A small door on the front of a benchtop machine covers the spare tools. It is hinged at the bottom and held shut by a magnet, and the operator pulls it open with two fingertips at this knob.

- **Door:** 2 mm thick where the knob stands, with a 3.4 mm hole. An M3 × 5 screw comes through from the inside.
- **Pull:** about 5 N, an estimate still to be tested.
- **Room:** the door folds down 89°, and the knob then points at the bench. There the bench is 7.5 mm from the door's outer face.
- **Use:** indoors and dry, touched daily and always in view.
- **Quantity:** 1,500 a year.

The bench sets the height. With the door folded down there are 7.5 mm under its face, so the knob is 7 mm high and stays about 0.5 mm clear.

Fingertips have to get behind something within that height. The crown is 11.5 mm across on a neck of about 6 mm, and its underside stands 3.5 to 4 mm off the door. The edges of the crown are rounded for the fingers.

The screw is 5 mm long and the door takes 2 mm, so 3 mm enters the knob. That is six turns of M3, ample for a pull of 5 N. The thread is 3.8 mm deep so that the screw clamps before it runs out of thread. The core hole ends at 4.8 mm, which leaves 2.2 mm of metal under the top.

A round part of this size is turned from bar. Brass C360 cuts quickly and polishes well, and nickel plating keeps it bright under daily handling.

The model, in CadQuery:

```python
"""Knob."""

import cadquery as cq

KNOB_D = 11.5
KNOB_L = 7
KNOB_THREAD = 3.8
PITCH = {1.6: 0.35, 2: 0.4, 3: 0.5, 4: 0.7, 5: 0.8, 6: 1, 8: 1.25}


def tapped_hole(d, depth):
    """A blind thread that goes down from z = 0, with its core hole drilled two pitches deeper."""
    core = cq.Workplane("XY").circle((d - PITCH[d]) / 2).extrude(-(depth + 2 * PITCH[d]))
    return cq.Workplane("XY").circle(d / 2).extrude(-depth).union(core)


knob = (
    cq.Workplane("XZ")
    .polyline([
        (0, 0),
        (3.5, 0),
        (3, KNOB_L - 3.5),
        (KNOB_D / 2, KNOB_L - 3),
        (KNOB_D / 2, KNOB_L - 0.4),
        (2, KNOB_L),
        (0, KNOB_L),
    ])
    .close()
    .revolve(360, (0, 0, 0), (0, 1, 0))
)

# Each rim is a full circle, so its centre lies on the axis
for z, radius in [(KNOB_L - 3.5, 1), (KNOB_L - 3, 0.8), (KNOB_L - 0.4, 1.4)]:
    knob = knob.edges(cq.selectors.NearestToPointSelector((0, 0, z))).fillet(radius)

result = knob.cut(tapped_hole(3, KNOB_THREAD).rotate((0, 0, 0), (1, 0, 0), 180))
```
